Two lamp ballasts have to hang side by side on an upright 30 mm profile post inside a disinfection robot. From a point 450 mm up the post's face, M5 slot nuts lie on the centre line 90 mm above and below. The ballasts are 42 mm wide, 210 long and 30 high, weigh up to 260 g each, stand with their centre lines 34 mm to either side, and have M3 fixings 113 mm above and below the middle. They run warm, and the robot jolts over door sills. 600 of these mounts are made a year.

With half a kilogram to carry, the plate is sized by its threads. In 3.04 mm aluminium an M3 screw gets six turns, so the ballasts need no nuts behind.

The outline is 116 x 250 mm, which backs both ballasts fully and leaves 12 mm beyond their screws. The two M5 holes lie in the 26 mm gap between the ballasts, so the plate can be bolted to the post from the front. Four slots of 90 x 28 mm behind the ballasts remove about a third of the metal and let air reach their backs. A solid strip 40 mm wide remains down the middle, over the post. Laser cutting does the whole outline; only the four threads are added.

The part in CadQuery (millimetres):

```python
"""Ballast plate, lying on its back: y runs up the post, whose face is at z = 0."""

import cadquery as cq

PLATE = 3.04
CLEAR = {3: 3.4, 4: 4.5, 5: 5.5, 6: 6.6, 8: 9}
BALLAST_X = 34
BALLAST_HOLES = 113
BALLAST_PLATE, BALLAST_PLATE_HOLES = (116, 250), 90

SIDES = (1, -1)

plate = (
    cq.Workplane("XY")
    .box(*BALLAST_PLATE, PLATE, centered=(True, True, False))
    .edges("|Z")
    .fillet(6)
    .faces(">Z")
    .workplane()
    .rarray(2 * BALLAST_X, 104, 2, 2)
    .slot2D(90, 28, 90)
    .cutThruAll()
    .pushPoints([(0, s * BALLAST_PLATE_HOLES) for s in SIDES])
    .hole(CLEAR[5])
    .rarray(2 * BALLAST_X, 2 * BALLAST_HOLES, 2, 2)
    .hole(3)
)

result = plate
```
